The top shell of a toy robot's head hooks in at the front and needs holding down at the back. This part does that and closes the opening above the motor.

Heights are from the head's flat top; y runs back from the body's centre.
- Pocket in the shell: 29.8 mm wide, y −10.1 to 18.1, 0.8 deep, corner radius 1.1. Inside it a ledge about 1.7 wide surrounds the opening.
- Below, at x 0, y 13, stands a boss 4.3 across with its top at −1.2. It is drilled for a 2 mm tapping screw, 6 long, with a pan head 3.8 across and 1.6 high.
- The screw's head may not stand proud.
- It comes off with a cross-head driver for service, and holds when the 236 g robot falls 750 mm.
- Indoor use; 50,000 a year.

A single screw near the back must clamp the whole shell, so the cover works as a lid that bears on the ledge all round. It is 29.6 mm wide and 28 mm long, which leaves 0.1 mm a side in the pocket. I mould it in ABS.

The screw sets the height. Its head sits 1.6 mm above the boss and is 1.6 mm high itself, so the screw's top is 2.0 mm over the head's surface. The lid runs level at 2.1 mm from just ahead of the recess to the back edge, and falls in a smooth curve to 0.3 mm at the front edge. The recess is 5 mm across, with a slight taper for the driver.

The level part keeps the screw from standing proud: a curve that fell from the screw to 1.3 mm at the back edge would be down to about 1.7 mm at the recess's rear rim, 0.3 mm below the screw's top. Level, the rim stands 0.1 mm over the screw's top all round. Sinking the seat by 0.4 mm instead would bring the screw's point down beside the motor's rear bearing housing, with no room to spare.

A foot round the screw reaches 0.2 mm below the ledge and ends 0.2 mm above the boss, so the lid grips the shell first and bows by 0.2 mm at most. If the foot landed on the boss just as the lid lands on the ledge, a foot or boss moulded 0.1 mm too long would leave the shell loose by as much. The foot is 6.4 mm across, which clears the ledge's inner edge at y 16.4 by 0.2 mm; at 6.8 mm it would have no play there. This leaves 1.4 mm of plastic under the screw's head: at a pull of 100 N, 100 / (π × 3.8 × 1.4) = 6 MPa in shear, which ABS bears. The thick rear part is hollowed by 1 mm underneath to limit sink marks.

The model, in build123d:

```python
"""Head cover. The head's flat top, from which the brief gives heights, is at z = 78.6 here (HEAD_TOP)."""

import math
from build123d import *

DRAFT = 0.7
LEAD_IN = 0.3
CLEAR_D = 2.3
RECESS_D = 4.2
HEAD_Z = 68.8
HEAD_H = 19.6
HEAD_TOP = HEAD_Z + HEAD_H / 2
COVER_X, COVER_Y, COVER_SUNK, COVER_RISE = 14.8, (-10, 18), 0.8, 2.1  # the rise is 0.1 over the screw's top
COVER_SCREW_Y, COVER_SEAT, COVER_FOOT = 13, 79, 77.6  # the foot ends 0.2 above the boss, so that the lid grips the shell first
CUT = Mode.SUBTRACT
ACROSS = Plane.YZ  # sketch in y and z, levels along +x
FRONT = Plane.XZ  # sketch in x and z, levels along -y


def tan(degrees):
    return math.tan(math.radians(degrees))


def outline(*points):
    """A polygon; a third number rounds that corner."""
    with BuildSketch() as sketch:
        turning = sum(a[0] * b[1] - b[0] * a[1] for a, b in zip(points, points[1:] + points[:1]))
        Polygon(*[p[:2] for p in (points if turning > 0 else points[::-1])], align=None)
        for x, y, radius in (p for p in points if len(p) > 2):
            fillet(sketch.vertices().sort_by_distance((x, y, 0))[0], radius)
    return sketch.face()


def rectangle(x0, x1, y0, y1, radius=0):
    with BuildSketch() as sketch:
        with Locations(((x0 + x1) / 2, (y0 + y1) / 2)):
            if radius:
                RectangleRounded(abs(x1 - x0), abs(y1 - y0), radius)
            else:
                Rectangle(abs(x1 - x0), abs(y1 - y0))
    return sketch.face()


def prism(face, start, end, plane=Plane.XY, draft=DRAFT, mode=Mode.ADD):
    """Extrudes a sketch from level start to level end of the plane, narrowing on its way."""
    solid = extrude(face, abs(end - start), dir=(0, 0, 1), mode=Mode.PRIVATE).solid()
    if draft:
        solid = solid.draft(solid.faces().sort_by(Axis.Z)[1:-1], Plane.XY, draft)
    add(plane.offset(start) * (solid if end > start else solid.mirror(Plane.XY)), mode=mode)


def pegs(places, diameter, start, end, plane=Plane.XY, draft=DRAFT, mode=Mode.ADD):
    """Round bosses or holes from level start to level end, narrowing on their way."""
    length = abs(end - start)
    narrow = diameter / 2 - length * tan(draft)
    with Locations(*[plane.location * Location((u, v, start), (0 if end > start else 180, 0, 0)) for u, v in places]):
        if draft:
            Cone(diameter / 2, narrow, length, align=(Align.CENTER, Align.CENTER, Align.MIN), mode=mode)
        else:
            Cylinder(diameter / 2, length, align=(Align.CENTER, Align.CENTER, Align.MIN), mode=mode)


def holes(places, diameter, mouth, end, plane=Plane.XY, lead_in=LEAD_IN):
    """Straight holes from their mouth to level end, with a lead-in."""
    pegs(places, diameter, mouth, end, plane, 0, CUT)
    if lead_in:
        pegs(places, diameter + 2 * lead_in, mouth, mouth + math.copysign(lead_in, end - mouth), plane, 45, CUT)


front, back = COVER_Y
seat, top = HEAD_TOP - COVER_SUNK, HEAD_TOP + COVER_RISE
screw = [(0, COVER_SCREW_Y)]
with BuildPart() as cover:
    with BuildSketch(ACROSS):
        with BuildLine():
            # Level from just ahead of the screw's recess to the back
            Spline((front, HEAD_TOP + 0.3), (front + 6, HEAD_TOP + 0.7), (front + 14, top - 0.3), (COVER_SCREW_Y - 3, top), tangents=((1, 0), (1, 0)))
            Polyline((COVER_SCREW_Y - 3, top), (back, top), (back, seat), (front, seat), (front, HEAD_TOP + 0.3))
        make_face()
    extrude(amount=COVER_X + 1, both=True)
    crown = outline((-COVER_X - 1, seat - 1), (-COVER_X - 1, HEAD_TOP - 0.2), (3.5 - COVER_X, top + 0.1, 5), (COVER_X - 3.5, top + 0.1, 5), (COVER_X + 1, HEAD_TOP - 0.2), (COVER_X + 1, seat - 1))
    prism(crown, 1 - front, -back - 1, FRONT, 0, Mode.INTERSECT)
    prism(rectangle(-COVER_X, COVER_X, front, back, 1), seat, top + 1, draft=0, mode=Mode.INTERSECT)
    prism(rectangle(3.5 - COVER_X, COVER_X - 3.5, front + 12, back - 2, 1), seat, seat + 1, draft=0, mode=CUT)
    pegs(screw, RECESS_D + 2.2, seat + 1.2, COVER_FOOT, draft=0)
    pegs(screw, RECESS_D + 0.8, top + 0.5, COVER_SEAT, draft=3, mode=CUT)
    holes(screw, CLEAR_D, COVER_SEAT, COVER_FOOT, lead_in=0)

result = cover.part
```
